Please design the table that holds three fluid ports under a sampling needle, for 1,000 instruments a year.

x runs rearward from the case front, y left from its centre; z 0 is the table's underside.

- Ports: M10 shanks at (57, −67) and (37, −67), an M8 shank at (66, −96), all with nuts below. A steel capillary comes up at (49, −96) and needs a 10 mm hole.
- Rear support: an upright sheet with its front face at x 80; M3 screws come through it from behind at y −104 and −68, z −11.5.
- Front support: a small shelf at z 0, with an M4 thread at (22, −107.5).
- Case wall at y −118.8, vial rack at y −34.

The needle presses down on the port at (57, −67) with 30 N, or 60 N if it stalls. Solvents drip on everything.

Dripping solvent and a light load point to bare stainless 304, 1.5 mm thick, laser cut and bent in one piece.

The pressed port lies outside the triangle of the three screws, so I don't count on the front shelf. Carried by the rear flange alone, 60 N × 23 mm over 18 mm³ at its nut holes (48.9 × 1.5² / 6) averages about 75 MPa, against a yield of about 205.

A 20 mm flange at the rear lies flat on the upright sheet. It holds two pressed-in M3 nuts, since the screws come from behind. A 10 mm flange stiffens the free left edge beside the two needle ports. The front flange is 32 mm deep, with its lower left corner cut off.

The holes are 10.4 mm for M10, 8.4 for M8 and 4.5 for the shelf's screw.

The model, in CadQuery:

```python
"""Port bracket. Here z 0 is the table's top face, so every z is 1.5 lower than in the brief, which counts from the underside."""

import math

import cadquery as cq

M3 = 3
M4 = 4
M8 = 8
M10 = 10
CLEAR = {M4: 4.5, M8: 8.4, M10: 10.4}
CLINCH_HOLE = {M3: 4.2}
PANEL_GAP = 0.2
SLIDER_X = 211
FINGER_T = 6
UNIT_AT = (SLIDER_X + FINGER_T / 2, -58, 143)
NEEDLE_AT = (-22, -9)
VALVE_AT = (80, -79, 53)
PORT_Z, PORT_T, PORT_X, PORT_Y, PORT_APRON, PORT_CHEEK, PORT_TAIL = 112, 1.5, 8, (-116.5, -57), 32, 10, 20
APRON_CUT = (24.5, 14.5)
PORT_SCREWS = [(y, 99) for y in (-104, -68)]
NEEDLE_Y = UNIT_AT[1] + NEEDLE_AT[1]
RINSE_AT, INJECT_AT, UNION_AT, WASTE_HOLE, WASTE_HOLE_D = (37, NEEDLE_Y), (57, NEEDLE_Y), (66, -96), (49, -96), 10
SHELF_AT = (22, -107.5)


def flange(workplane, length, corner, web, t, height):
    """A right-angle bend of inside radius t, with its leg down to -height. corner is the sharp outside corner at z 0; web (1 or -1) points away from it."""
    centre, s = corner + web * 2 * t, math.sqrt(0.5)
    return (
        workplane.moveTo(centre, 0)
        .threePointArc((centre - web * 2 * t * s, -2 * t + 2 * t * s), (corner, -2 * t))
        .lineTo(corner, -height)
        .lineTo(corner + web * t, -height)
        .lineTo(corner + web * t, -2 * t)
        .threePointArc((centre - web * t * s, -2 * t + t * s), (centre, -t))
        .close()
        .extrude(length)
    )


t, (y0, y1), x0, x1 = PORT_T, PORT_Y, PORT_X, VALVE_AT[0]
y_end = y1 - PANEL_GAP
x_start, x_end = x0 + 2 * t + PANEL_GAP, x1 - 2 * t - PANEL_GAP

table = cq.Workplane("XY", origin=(x0 + 2 * t, y0, -t)).box(x1 - x0 - 4 * t, y1 - y0, t, centered=False)

# apron, with its lower corner cut off
apron = flange(cq.Workplane("XZ", origin=(0, y_end, 0)), y_end - y0, x0, 1, t, PORT_APRON)
apron_corner = (
    cq.Workplane("YZ", origin=(x0 - 1, 0, 0))
    .polyline([(y_end, APRON_CUT[1] - PORT_APRON), (y1 - APRON_CUT[0], -PORT_APRON), (y_end, -PORT_APRON)])
    .close()
    .extrude(t + 2)
)
apron = apron.cut(apron_corner)

tail = flange(cq.Workplane("XZ", origin=(0, y_end, 0)), y_end - y0 - 2, x1, -1, t, PORT_TAIL)
cheek = flange(cq.Workplane("YZ", origin=(x_start, 0, 0)), x_end - x_start, y1 + 2 * t, -1, t, PORT_CHEEK)

top = cq.Workplane("XY")
side = cq.Workplane("YZ", origin=(x1, 0, 0))
result = (
    table.union(apron)
    .union(tail)
    .union(cheek)
    .copyWorkplane(top)
    .pushPoints([INJECT_AT, RINSE_AT])
    .hole(CLEAR[M10], t)
    .copyWorkplane(top)
    .pushPoints([UNION_AT])
    .hole(CLEAR[M8], t)
    .copyWorkplane(top)
    .pushPoints([WASTE_HOLE])
    .hole(WASTE_HOLE_D, t)
    .copyWorkplane(top)
    .pushPoints([SHELF_AT])
    .hole(CLEAR[M4], t)
    .copyWorkplane(side)
    .pushPoints([(y, z - PORT_Z) for y, z in PORT_SCREWS])
    .hole(CLINCH_HOLE[M3], t)
)
```
